- This wall separates a dry bay, which holds an actuator, from the foam-filled inner end of an aircraft wing.
- It stands square to the spar. Datum: the spar's centre; distances aft and up in mm.
- The spar is 36 mm square with 3 mm corners.
- The wing's leading edge is 83 ahead and its trailing edge 320 behind; the skins are about 54 apart at the spar.
- A 16 mm nylon cable tube ends in it at (66, 15).
- The bay's rear wall, 4 mm thick, meets its outboard face at 134 aft. Behind that wall the wing is foamed too, from the same pour.
- Load: the rising foam on one side, then the skins' air load of about 2 kPa.
- Quantity: 24 a year.

Foam reaching the actuator would jam it, so this rib runs the full depth of the wing, and from near the leading edge to near the trailing edge. It keeps 0.15 mm from each skin for glue. At the rear it ends where the skins are within 9 mm.

At the front it reaches into the hollow of the nose. If it stopped 6 mm behind the leading edge, where the skins are still 14 mm apart, it would leave a gap almost 5 mm long, through which foam would pass. So it tapers on between the skins and ends 2.7 mm behind the leading edge, where it is 4 mm high and about 1 mm short of the hollow's end. Thickened adhesive fills that last millimetre; it is laid round the rib's front end as the upper skin goes on, before the foam is poured.

The loads are light. A flat 4 mm phenolic laminate plate is stiff enough to hold the skins' shape, takes the same adhesive as they do, and is routed to its finished shape with a 3 mm cutter. A laser would char the edges that are glued.

There are only three openings. The spar's is 36.3 mm square, which keeps the rib from turning. The cable tube's is 16.3 mm, a glued fit that foam can't pass. An 18 mm hole at (175, 24) lies behind the bay's rear wall, so foam runs on into the rear of the wing and leaves the bay dry.

The part in CadQuery (millimetres):

```python
"""Wing rib A. Shuts the actuator's bay off from the inner core."""

import math
import cadquery as cq

SKIN = 2.5
PLATE = 4
BOND = 0.15
ROOT_X, ROOT_Y, ROOT_CHORD = 700, 730, 460
TIP_X = 2600
TIP_Y = 1690
TAPER, RISE = 0.06, 0.115  # chord lost along the span; slope of the chord
FOIL_UP, FOIL_DOWN, FOIL_NOSE = 38, 20, 0.0015
SWEEP, SPAR_Y, SPAR_Z = 26, 828, 16
SPAR = 36
WING_RIBS = (304, 860, 1170, 1480)
WING_SOCKET = (922, 31)
ROOT_CONDUIT = (16, 14)
ROOT_CONDUIT_N = 66
FOAM_HOLE = 18
SIN, COS = math.sin(math.radians(SWEEP)), math.cos(math.radians(SWEEP))
WING = cq.Plane((ROOT_X, SPAR_Y, SPAR_Z), (COS, SIN, 0), (0, 0, 1))


def foil(u):
    """NACA four-digit thickness along the chord, 1 at most, with a slight chine at the nose."""
    e = math.sqrt(FOIL_NOSE)
    root = math.sqrt(u + FOIL_NOSE) - e if u > 0 else u / (2 * e)
    return (2.969 * root / (math.sqrt(1 + FOIL_NOSE) - e) - 1.26 * u - 3.516 * u ** 2 + 2.843 * u ** 3 - 1.036 * u ** 4) / 0.925


class Surface:
    """A face of the aircraft as a height over the plan, counted outward: side 1 is the top, -1 the underside.
    chord gives leading edge and trailing edge at x."""

    def __init__(self, side, height, chord):
        self.side, self.height, self.chord = side, height, chord

    def slope(self, x, y):
        h = self.height(x, y)
        return h, (self.height(x + 0.01, y) - h) / 0.01, (self.height(x, y + 0.01) - h) / 0.01

    def z(self, x, y, depth=0.0):
        """Where the face that lies so deep under this one is met."""
        a, b = x, y
        for _ in range(20):
            (h, p, q), was = self.slope(a, b), (a, b)
            n = math.hypot(1, p, q)
            a, b = x - depth * p / n, y - depth * q / n
            if math.dist((a, b), was) < 0.002:
                break
        return self.side * (h + p * (a - was[0]) + q * (b - was[1]) - depth / n)


def wing_chord(x):
    front, chord = ROOT_Y + (x - ROOT_X) * (TIP_Y - ROOT_Y) / (TIP_X - ROOT_X), ROOT_CHORD - TAPER * (x - ROOT_X)
    return front, front + chord


def wing_surface(side):
    def height(x, y):
        front, rear = wing_chord(x)
        return side * RISE * (y - front) + SKIN + (FOIL_UP if side > 0 else FOIL_DOWN) * (rear - front) / ROOT_CHORD * foil((y - front) / (rear - front))
    return Surface(side, height, wing_chord)


WING_TOP, WING_BOTTOM = wing_surface(1), wing_surface(-1)


def closer_at_ends(first, last, count):
    return [first + (last - first) * (k / count - 0.11 * math.sin(2 * math.pi * k / count)) for k in range(count + 1)]


def rib_plane(s, n=0.0, z=0.0):
    return cq.Plane(WING.toWorldCoords((s, n, z)), WING.yDir, WING.xDir)


def plate_sides(plane, t):
    return [plane.toWorldCoords((t, 0, way * PLATE / 2)) for way in (-1, 1)]


def edge_height(plane, t, face):
    """How far an upright plate reaches at t, if it keeps inside a skin and its glue."""
    return face.side * min(face.side * face.z(p.x, p.y, SKIN + BOND) for p in plate_sides(plane, t)) - plane.origin.z


def web(plane, first, last, top, bottom, nose):
    """The outline of an upright plate between the skins; it ends where they come within 9 mm, and at the front no nearer than 2.4 skin thicknesses to the leading edge.
    nose: places ahead of that, from rear to front, through which it tapers on into the hollow of the nose."""
    def heights(t):
        if not all(top.chord(p.x)[0] + 2.4 * SKIN < p.y < top.chord(p.x)[1] for p in plate_sides(plane, t)):
            return 0, 0
        return edge_height(plane, t, top), edge_height(plane, t, bottom)

    while (h := heights(first))[0] - h[1] < 9:
        first += 1
    while (h := heights(last))[0] - h[1] < 9:
        last -= 1
    rows = [(t, *heights(t)) for t in closer_at_ends(first, last, 40)]
    upper = [(t, high) for t, high, _ in rows]
    lower = [(t, low) for t, _, low in rows[::-1]]
    tip = [(t, edge_height(plane, t, bottom)) for t in nose] + [(t, edge_height(plane, t, top)) for t in nose[::-1]]
    marks = list(range(len(rows)))
    return (
        cq.Workplane("XY")
        .spline(upper, parameters=marks)
        .lineTo(*lower[0])
        .spline(lower, parameters=marks)
        .polyline(tip, includeCurrent=True)
        .close()
        .val()
    )


CUP_Z, REAR_FOAM_HOLE = WING_SOCKET[1] - SPAR_Z, (175, 24)
NOSE = (-79, -80, -80.5)  # keeps the foam from passing ahead of the rib; thickened adhesive fills the last millimetre

spar_hole = cq.Sketch().rect(SPAR + 2 * BOND, SPAR + 2 * BOND).vertices().fillet(2).reset()

rib = (
    cq.Sketch()
    .face(web(rib_plane(WING_RIBS[0]), -120, 340, WING_TOP, WING_BOTTOM, NOSE))
    .face(spar_hole, mode="s")
    .push([(ROOT_CONDUIT_N, CUP_Z)])
    .circle(ROOT_CONDUIT[0] / 2 + BOND, mode="s")
    .reset()
    .push([REAR_FOAM_HOLE])
    .circle(FOAM_HOLE / 2, mode="s")
    .reset()
)

result = cq.Workplane("XY").placeSketch(rib).extrude(PLATE / 2, both=True)
```
